We need 1,000 a year of a gripper jaw that holds 2 to 4 mm plastic sprues with 6 N. From its pivot, a hardened 2 mm dowel, x is outward and y rearward; the tip is at y -18. It swings 11.5° in a 3.1 mm fork, from a stop at x 1, y 4 (jaw open) to the facing jaw at the plane x -5. That jaw has 90° teeth of 0.8 mm pitch, and a heel that must keep both in step: a round cog in one half of its thickness, a ledge in the other, meeting ours at x -5, y -1.1. Our heel must stay clear of a 4 mm cross hole through the gripper's body at x -5, y 2.

A piston pushes outward with 17 N at y 7.8. A slender 2.25 mm spring, square to the teeth, presses on a seat at x 1.2, y -3.3 with up to 6 N. When the jaws shut empty, a 1.21 mm feeler blade reaches 1.15 mm past the middle plane at the tip and must stay untouched. The tip takes bumps of 50 N in the swing direction.

The bump settles the alloy. Beside the spring's pocket it makes 50 × 14.7 = 735 N·mm on about 2.4 mm³, or 300 MPa. That is too much for 6061-T6, so I mill the jaw from 7075-T6 plate, 3 mm thick, and hard anodise it, which also gives the 2.07 mm eye a wearing surface.

The tail carries a 3 mm radius crown, so the piston always meets a round face. The heel copies its partner's cog and ledge, so this jaw works turned over.

The spring sits in a 2.4 mm pocket. The pocket's front wall runs on almost to the teeth, because so slender a spring would otherwise buckle toward the tip. The pocket leaves 0.3 mm of metal on each side.

A 1.6 mm groove, 1.7 mm deep from the middle plane, clears the blade by 0.55 mm. It runs out through the tip and leaves two 0.7 mm prongs. The V teeth are offset half a pitch to mesh with the facing ones.

The part in CadQuery (millimetres):

```python
"""Plain jaw."""

from math import cos, radians, sin, tan
import cadquery as cq

LEAD_IN = 0.3
STOP_X = 6
PIVOT_X, PIVOT_Y = 5, -2  # the pivot in the frame of the gripper's body, whose origin is the middle of the cross hole
JAW_T, JAW_L = 3, 18
SWING = 11.5  # degrees from closed to open
EYE_D = 2.07  # reamed and then hard anodised, which leaves 0.04 of play on the greased dowel
FLANK_X, FLANK_ANGLE = 3.4, 20
TAIL_X, TAIL_Y, TAIL_R, TAIL_EDGE = 3.6, 9, 0.8, 0.25  # sunk in the gripper's body while the jaws are open
PLAIN_EDGE_FROM = -1
PLAIN_TIP_R = 1.5
TOOTH_PITCH, TOOTH_LAND, TOOTH_COUNT = 0.8, 0.1, 16  # 90 degree teeth that mesh on the middle plane
ROOT_X = -PIVOT_X + TOOTH_PITCH / 4
CREST_X = ROOT_X - (TOOTH_PITCH - TOOTH_LAND) / 2
SENSOR_FIRST_GAP_Y = -JAW_L + TOOTH_PITCH / 4
PLAIN_FIRST_GAP_Y = SENSOR_FIRST_GAP_Y + TOOTH_PITCH / 2
INSIDE_R = 0.85
TAIL_INNER_X, TAIL_INNER_R = 1.8, 0.3
CROWN, CROWN_R = (1.5, 8), 3  # the piston pushes here
HUB, HUB_R = (-1.3, 1.6), 2
PAD_TOP_Y, PAD_FOOT_Y = 3.2, 1.2  # ends of the pad that meets the body's flat, in the body's frame
GROOVE_WIDTH, GROOVE_FLOOR_X, GROOVE_END_Y = 1.6, -3.3, -5  # takes the feeler between empty jaws
HEEL_TIP_X, HEEL_ROOT, HEEL_TOP_Y, HEEL_UNDER_Y, HEEL_R = -5.65, (-2.6, 0.3), -0.15, -1.9, 0.3  # it stays clear of the cross hole
COG_Y, COG_R, COG_ROOT_X = -1.04, 0.45, -3.6
LEDGE_Y, LEDGE_ROOT_X, LEDGE_ROOT_R = -1.12, -5, 3  # 0.03 to 0.06 from the cog once anodised: a held sprue has 0.1 of play either way
LAP_GAP = 0.1  # between the two halves
PLAIN_SEAT, PLAIN_MOUTH_X = (1.2, -3.3), -2
POCKET_D = 2.4
GUIDE_Y, GUIDE_END_X, GUIDE_R = PLAIN_SEAT[1] - POCKET_D / 2, -4.6, 0.8  # the pocket's front wall runs on and rounds off to the teeth
TEETH_END_Y = -5.3


def turned(point, angle):
    """A point of the XY plane, turned anticlockwise."""
    x, y, c, s = *point, cos(radians(angle)), sin(radians(angle))
    return x * c - y * s, x * s + y * c


def on_open_jaw(x, y):
    """The open jaw's point that lies at this place of the body."""
    return turned((x - PIVOT_X, y - PIVOT_Y), -SWING)


TIP_X = FLANK_X - JAW_L * tan(radians(FLANK_ANGLE))


def rounded_outline(corners):
    """A sketch from corners (x, y, radius)."""
    points = [corner[:2] for corner in corners]
    outline = cq.Sketch().polygon([*points, points[0]])
    for x, y, radius in corners:
        if radius:
            outline.reset().vertices(cq.selectors.NearestToPointSelector((x, y, 0))).fillet(radius)
    return outline.reset()


def jaw_outline(tip_radius):
    """A jaw seen along its pivot, before the teeth, the cog and the ledge are cut."""
    pad = [(*on_open_jaw(STOP_X, y), INSIDE_R) for y in (PAD_TOP_Y, PAD_FOOT_Y)]
    heel = [(*HEEL_ROOT, INSIDE_R), (HEEL_TIP_X, HEEL_TOP_Y, HEEL_R), (HEEL_TIP_X, HEEL_UNDER_Y, HEEL_R)]
    throat = [(PLAIN_MOUTH_X, HEEL_UNDER_Y, INSIDE_R), (PLAIN_MOUTH_X, GUIDE_Y, INSIDE_R), (GUIDE_END_X, GUIDE_Y, GUIDE_R)]
    inner_edge = [(TAIL_INNER_X, TAIL_Y, TAIL_INNER_R), (*CROWN, CROWN_R), *pad, (*HUB, HUB_R), *heel, *throat, (CREST_X, TEETH_END_Y, 0)]
    return rounded_outline([*inner_edge, (CREST_X, -JAW_L, 0), (TIP_X, -JAW_L, tip_radius), (FLANK_X, 0, 0), (TAIL_X, TAIL_Y, TAIL_R)])


def cog_relief():
    """What is cut from the heel's upper half to leave the cog."""
    front, beyond = HEEL_UNDER_Y - 1, HEEL_TIP_X - 1
    outline = rounded_outline([(beyond, 0, 0), (beyond, front, 0), (COG_ROOT_X, front, 0), (COG_ROOT_X, COG_Y, INSIDE_R), (HEEL_TIP_X, COG_Y, COG_R), (HEEL_TIP_X, 0, 0)])
    return cq.Workplane("XY", origin=(0, 0, -LAP_GAP / 2)).placeSketch(outline).extrude(JAW_T)


def ledge_relief():
    """What is cut from the heel's lower half to leave the ledge."""
    beyond, top = LEDGE_ROOT_X - LEDGE_ROOT_R, LEDGE_Y + 2 * LEDGE_ROOT_R
    return (
        cq.Workplane("XY", origin=(0, 0, LAP_GAP / 2))
        .moveTo(beyond, LEDGE_Y)
        .lineTo(LEDGE_ROOT_X, LEDGE_Y)
        .threePointArc((LEDGE_ROOT_X + LEDGE_ROOT_R, LEDGE_Y + LEDGE_ROOT_R), (LEDGE_ROOT_X, top))
        .lineTo(beyond, top)
        .close()
        .extrude(-JAW_T)
    )


def heel_chamfers():
    """What the chamfers take off the heel's tip, which leads the jaw into the fork."""
    return (
        cq.Workplane("XZ")
        .pushPoints([(HEEL_TIP_X, JAW_T / 2), (HEEL_TIP_X, -JAW_T / 2)])
        .polygon(4, 2 * LEAD_IN)
        .extrude(JAW_T, both=True)
    )


def gap_places(first_y):
    """Y of each tooth gap, from the tip inward."""
    return [first_y + k * TOOTH_PITCH for k in range(TOOTH_COUNT)]


def tooth_gaps(first_y):
    """The V gaps between the teeth."""
    reach = (TOOTH_PITCH - TOOTH_LAND / 2) / 2
    gaps = (
        cq.Sketch()
        .push([(ROOT_X, y) for y in gap_places(first_y)])
        .polygon([(0, 0), (-reach, reach), (-reach, -reach), (0, 0)])
        .reset()
    )
    return cq.Workplane("XY").placeSketch(gaps).extrude(JAW_T, both=True)


def tail_plane(start):
    """Across the tail's outer edge: X outward, Z toward the tail's end."""
    along = cq.Vector(TAIL_X - FLANK_X, TAIL_Y, 0).normalized()
    return cq.Plane(cq.Vector(FLANK_X, 0, 0) + along * start, cq.Vector(along.y, -along.x, 0), along)


def tail_chamfers(start):
    """What the chamfers take off the tail's two outer edges."""
    return (
        cq.Workplane(tail_plane(start))
        .pushPoints([(0, JAW_T / 2), (0, -JAW_T / 2)])
        .polygon(4, 2 * TAIL_EDGE)
        .extrude(JAW_L)
    )


jaw = (
    cq.Workplane("XY")
    .placeSketch(jaw_outline(PLAIN_TIP_R))
    .extrude(JAW_T / 2, both=True)
    .cut(tooth_gaps(PLAIN_FIRST_GAP_Y))
    .cut(tail_chamfers(PLAIN_EDGE_FROM))
)

# Cog, ledge and lead-in of the heel
jaw = jaw.cut(cog_relief()).cut(ledge_relief()).cut(heel_chamfers())

# Eye
for side in (cq.Workplane("XY", origin=(0, 0, JAW_T / 2)), cq.Workplane("YX", origin=(0, 0, -JAW_T / 2))):
    jaw = jaw.copyWorkplane(side).cskHole(EYE_D, EYE_D + 2 * LEAD_IN, 90, depth=JAW_T)

# Pocket of the return spring, and the groove for the feeler
pocket = cq.Workplane("YZ", origin=(*PLAIN_SEAT, 0)).circle(POCKET_D / 2).extrude(-PIVOT_X)
groove = (
    cq.Workplane("YZ", origin=(GROOVE_FLOOR_X, GROOVE_END_Y - JAW_L / 2, 0))
    .slot2D(JAW_L, GROOVE_WIDTH)
    .extrude(-PIVOT_X)
)
jaw = jaw.cut(pocket).cut(groove)

result = jaw
```
